This part carries the idler of a belt-driven stage and moves to tension the belt. Datum: middle of the idler's axis; x along it, y away from the drive, z up.

It slides along y in a channel 48.1 wide, on a floor at z = -25. The idler with its bushes is 31.7 wide and turns on a fixed 9.98 pin, 48 long. The belt, 25 wide, wraps it at radius 21 and leaves toward -y at top and bottom. Its tail must fold over the idler with your part already in place.

Two M5 screws pull from a plate at y = 37, 20 to each side. Two M4 screws in the floor at (±19, -24) lock the setting. Allow 3 mm back and 4 mm on. A stop block on the same floor, ahead of your part, ends at y = -36.5. The belt pulls with 2,960 N toward -y. Above z = 1.5, runner blocks at x = 18 and outward come as near as y = -11.6. Yearly need: 800.

Belt pull and sliding decide the shape. It is milled from a 6061-T6 block, with both flanks cut in one set-up at 48 mm, so 0.1 mm of play in the channel keeps the idler square.

Two arms, 8 mm thick and 32 mm apart, leave the idler 0.3 mm of side play. The eyes are reamed in line; each sees 1,480 N over 10 x 8 mm, 18.5 N/mm². The M5 threads enter the arms level with the pin, so pulling does not tip the fork.

The arms are joined ahead of the idler, by a bridge between the belt's two runs. The rear stays open, so the belt's tail folds over freely. A tunnel 27 x 9.5 mm lets the lower run through. Forward of y = -10 the fork is cut down to z = -7, so the runner blocks pass over it and, with the fork at its nominal setting, stop 1.6 mm short of the arms. At the full 3 mm back the arms stand 1.4 mm into the blocks' path, so the fork as drawn misses the brief. The arms' front must move from y = -10 to y = -8 (FORK_NOSE 8, FORK_L 41). That leaves the blocks 0.6 mm at 3 mm back, and 3 mm of metal ahead of each eye: 1,480 N over 2 x 3 x 8 mm is 31 N/mm² in shear, against about 200 for 6061-T6. Until then, run no stage with its fork more than 1 mm back, and keep the blocks clear while the belt is fitted. Slots with 7 mm of travel take the locking screws.

CAD program (build123d, mm):

```python
"""Idler fork. The pin's axis is X; the bridge lies toward -y.

The origin is the middle of the idler's axis, but sizes named _Z are levels above the stage's underside, 33 below that axis.
"""

import math
from build123d import *

THREAD_PITCH = {3: 0.5, 4: 0.7, 5: 0.8}
TAP_DRILL = {3: 2.5, 4: 3.3, 5: 4.2}
CLEARANCE = {3: 3.4, 4: 4.5, 5: 5.5}
LEAD_IN = 0.3
FLOOR_Z = 8
HOLD_X = 19
BELT_W = 25
AXIS_Z = 33
TUNNEL_W, TUNNEL_H = BELT_W + 2, 9.5  # for the lower run, under the stop block and the fork's bridge
BORE_LEAD_IN = 0.5
EYE_D = 10  # H7, in the fork and the bushes
FORK_W, FORK_GAP, FORK_L, FORK_NOSE, FORK_TOP_Z, FORK_EDGE = 48, 32, 43, 10, 53, 0.6
FORK_FRONT, BRIDGE_T, FORK_ROOT_R = 33, 11, 6.5  # the bridge lies ahead of the idler, between the belt's runs
HOLD_Z = 26  # seat of the screws that hold down fork and stop block
FORK_SCREW_Y, SLACKEN, TAKE_UP = -24, 3, 4  # the fork's slots let it go back and on by so much
PULL_TAP_DEPTH = 16.5
PIN_SCREW_SINK = 9
ARM_X = (FORK_W + FORK_GAP) / 4
FORK_BACK = FORK_L - FORK_NOSE
UP = (Align.CENTER, Align.CENTER, Align.MIN)
DOWN = (Align.CENTER, Align.CENTER, Align.MAX)
SIDES = (1, -1)


def pair(x, y):
    return [(x, y), (-x, y)]


FORK_SCREWS = pair(HOLD_X, FORK_SCREW_Y)


def back(y):
    """The face at y that looks toward the far end; its second axis is up."""
    return Plane((0, y, 0), x_dir=(-1, 0, 0), z_dir=(0, 1, 0))


def flank(x):
    """The side face at x, looking outward; its second axis is up."""
    side = math.copysign(1, x)
    return Plane((x, 0, 0), x_dir=(0, side, 0), z_dir=(side, 0, 0))


def under(z):
    return Plane((0, 0, z), x_dir=(1, 0, 0), z_dir=(0, 0, -1))


def outline(corners):
    """A face through the corners (x, y) or (x, y, radius)."""
    with BuildSketch() as sketch:
        with BuildLine():
            Polyline(*[corner[:2] for corner in corners], close=True)
        make_face()
        for x, y, radius in (corner for corner in corners if len(corner) > 2):
            fillet(sketch.vertices().sort_by_distance((x, y, 0))[0], radius)
    return sketch.sketch


def symmetric(half):
    """A face from the corners of its right half, listed upward."""
    return outline(half + [(-x, *rest) for x, *rest in reversed(half)])


def holes(face, spots, *steps, lead_in=0):
    """Cuts stepped holes, each step a (diameter, depth), into a face of the part being built."""
    with Locations(face), Locations(*spots):
        for d, depth in steps:
            Cylinder(d / 2, depth, align=DOWN, mode=Mode.SUBTRACT)
        if lead_in:
            Cone(steps[0][0] / 2, steps[0][0] / 2 + lead_in, lead_in, align=DOWN, mode=Mode.SUBTRACT)


def core_depth(size, depth):
    """How deep the tap drill goes for a thread of that depth."""
    return round(depth + 1.5 * THREAD_PITCH[size] + 0.2, 1)


def tapped(face, spots, size, depth, lead_in=LEAD_IN):
    holes(face, spots, (size, depth), (TAP_DRILL[size], core_depth(size, depth)), lead_in=lead_in)


def fork_outline():
    """Seen from above: the bridge, and two arms that are open to the rear, where the belt is folded over the idler."""
    return symmetric([(FORK_W / 2, -FORK_FRONT, 2), (FORK_W / 2, FORK_BACK), (FORK_GAP / 2, FORK_BACK), (FORK_GAP / 2, BRIDGE_T - FORK_FRONT, FORK_ROOT_R)])


foot, top = FLOOR_Z - AXIS_Z, FORK_TOP_Z - AXIS_Z
with BuildPart() as fork:
    extrude(Plane.XY.offset(foot) * fork_outline(), top - foot, dir=(0, 0, 1))
    chamfer(fork.faces().sort_by(Axis.Z)[0].edges(), FORK_EDGE)
    with Locations((0, -FORK_NOSE, HOLD_Z - AXIS_Z)):
        Box(FORK_W, FORK_FRONT, FORK_TOP_Z, align=(Align.CENTER, Align.MAX, Align.MIN), mode=Mode.SUBTRACT)
    chamfer(fork.edges().group_by(Axis.Z)[-1], FORK_EDGE)
    with Locations((0, 0, foot)):
        Box(TUNNEL_W, 2 * FORK_FRONT, TUNNEL_H, align=UP, mode=Mode.SUBTRACT)
    with BuildSketch(Plane.XY.offset(foot)), Locations(*FORK_SCREWS), Locations((0, (SLACKEN - TAKE_UP) / 2)):
        SlotCenterToCenter(SLACKEN + TAKE_UP, CLEARANCE[4], rotation=90)
    extrude(amount=HOLD_Z - FLOOR_Z, mode=Mode.SUBTRACT)
    for side in SIDES:
        holes(flank(side * FORK_W / 2), [(0, 0)], (EYE_D, FORK_W / 2), lead_in=BORE_LEAD_IN)
    holes(under(foot), pair(ARM_X, 0), (CLEARANCE[4], PIN_SCREW_SINK), (4, -foot))
    tapped(back(FORK_BACK), pair(ARM_X, 0), 5, PULL_TAP_DEPTH)

result = fork.part
```
